The wire spool of our welding robot hangs beside the turret, and this bracket holds it. Datum: the lower front screw on the turret's flat, upright side. The turret has four M10 threads, at 0 and 46 mm back and at 0 and 30 mm up.

The spool's axis is level, square to that side, 156 mm back and 176 mm up. Its hub has an M16 stud 24 mm long that takes a 14.8 mm nut. The spool is 300 mm in diameter and 103 mm wide, starts 9 mm off the bracket, and weighs 16.4 kg with its hub. Wire leaves upward into an M12 conduit coupling, upright, 250 mm back and 58 mm out from the turret, above the spool's rim. A cable guard is also held here by two M3 screws, 101 mm back, 32 and 62 mm up.

The turret starts and stops hard all day, in spatter. 300 a year.

One sheet part can do all of this: a flat plate against the turret, with a single flange bent outward over the spool for the conduit coupling. I laser-cut it from 6.35 mm S235, bend it once and paint it; at 300 a year that needs no tooling. The plate also leaves the M16 stud enough length for its nut.

The spool's middle hangs 60.5 mm off the plate, so it bends it with 16.4 × 9.81 × 0.0605 = 9.7 N m. The neck between turret and spindle is about 100 mm wide, which gives 14 MPa at rest and leaves ample room for hard stops.

The flange's top is 354 mm above the datum, so its underside clears the spool's rim by about 28 mm. It reaches 78 mm out from the turret and has a 12.5 mm hole for the coupling at 58 mm. Its inner bend radius is 10.35 mm. The spindle's hole is 17 mm, the four turret holes 11 mm, and two of 3.4 mm take the guard.

The part in CadQuery (millimetres):

```python
"""Reel bracket. x runs back, y outward and z up, from the turret's turning axis at the floor; the datum, the lower front screw on the turret's side, is at (42, 155, 184)."""

import math
import cadquery as cq

CLEAR = {3: 3.4, 4: 4.5, 5: 5.5, 6: 6.6, 8: 9, 10: 11, 12: 13.5, 16: 17}
PLATE_1_4 = 6.35
COUPLING_HOLE = 12.5
TURRET_SIDE = 155
TURRET_SCREWS = [(x, z) for x in (42, 88) for z in (184, 214)]
BAND_SCREWS = [(143, 216), (143, 246)]
REEL_AT, REEL_TOP, REEL_FLANGE = (198, 360), 538, 78
REEL_OUTLINE = [(20, 170, 6), (140, 170, 6), (250, 300, 40), (349, 432, 20), (349, REEL_TOP - 2 * PLATE_1_4 - 4, 0), (246, REEL_TOP - 2 * PLATE_1_4 - 4, 0), (246, 476, 20), (133, 361, 40), (105, 290, 40), (20, 232, 10)]
REEL_BEND = PLATE_1_4 + 4
REEL_BACK = TURRET_SIDE + PLATE_1_4
WIRE_GUIDE = (292, TURRET_SIDE + 58)


def corner_arcs(corners):
    """Each corner (u, v, radius) of an outline: where its arc starts, passes and ends."""
    points = [cq.Vector(u, v) for u, v, _ in corners]
    arcs = []
    for before, at, after, (*_, r) in zip(points[-1:] + points, points, points[1:] + points[:1], corners):
        a, b = (at - before).normalized(), (after - at).normalized()
        bend = a.getAngle(b)
        reach = r * math.tan(bend / 2)
        arc = (at - a * reach, at + (b - a).normalized() * (r / math.cos(bend / 2) - r), at + b * reach)
        arcs.append([(p.x, p.y) for p in arc])
    return arcs


def outline(plane, corners):
    """The closed outline of straights and arcs, drawn on a workplane."""
    arcs = corner_arcs(corners)
    sketch = plane.moveTo(*arcs[-1][2])
    for (start, middle, end), (*_, r) in zip(arcs, corners):
        sketch = sketch.lineTo(*start)
        if r:
            sketch = sketch.threePointArc(middle, end)
    return sketch.close()


(rear, top, _), (front, *_) = REEL_OUTLINE[4:6]

plate = outline(cq.Workplane("XZ", origin=(0, REEL_BACK, 0)), REEL_OUTLINE).extrude(PLATE_1_4)

# the flange, bent outward from the plate's top edge
bend_y = REEL_BACK + REEL_BEND
inner, outer = REEL_BEND * math.sqrt(0.5), (REEL_BEND + PLATE_1_4) * math.sqrt(0.5)
flange = (
    cq.Workplane("YZ", origin=(front, 0, 0))
    .moveTo(TURRET_SIDE, top)
    .threePointArc((bend_y - outer, top + outer), (bend_y, REEL_TOP))
    .lineTo(TURRET_SIDE + REEL_FLANGE, REEL_TOP)
    .lineTo(TURRET_SIDE + REEL_FLANGE, REEL_TOP - PLATE_1_4)
    .lineTo(bend_y, REEL_TOP - PLATE_1_4)
    .threePointArc((bend_y - inner, top + inner), (REEL_BACK, top))
    .close()
    .extrude(rear - front)
)

turret_face = cq.Workplane("XZ", origin=(0, TURRET_SIDE, 0))
result = (
    plate.union(flange)
    .copyWorkplane(turret_face)
    .pushPoints(TURRET_SCREWS)
    .hole(CLEAR[10])
    .copyWorkplane(turret_face)
    .pushPoints(BAND_SCREWS)
    .hole(CLEAR[3])
    .copyWorkplane(turret_face)
    .pushPoints([REEL_AT])
    .hole(CLEAR[16])
    .copyWorkplane(cq.Workplane("XY", origin=(0, 0, REEL_TOP)))
    .pushPoints([WIRE_GUIDE])
    .hole(COUPLING_HOLE)
)
```
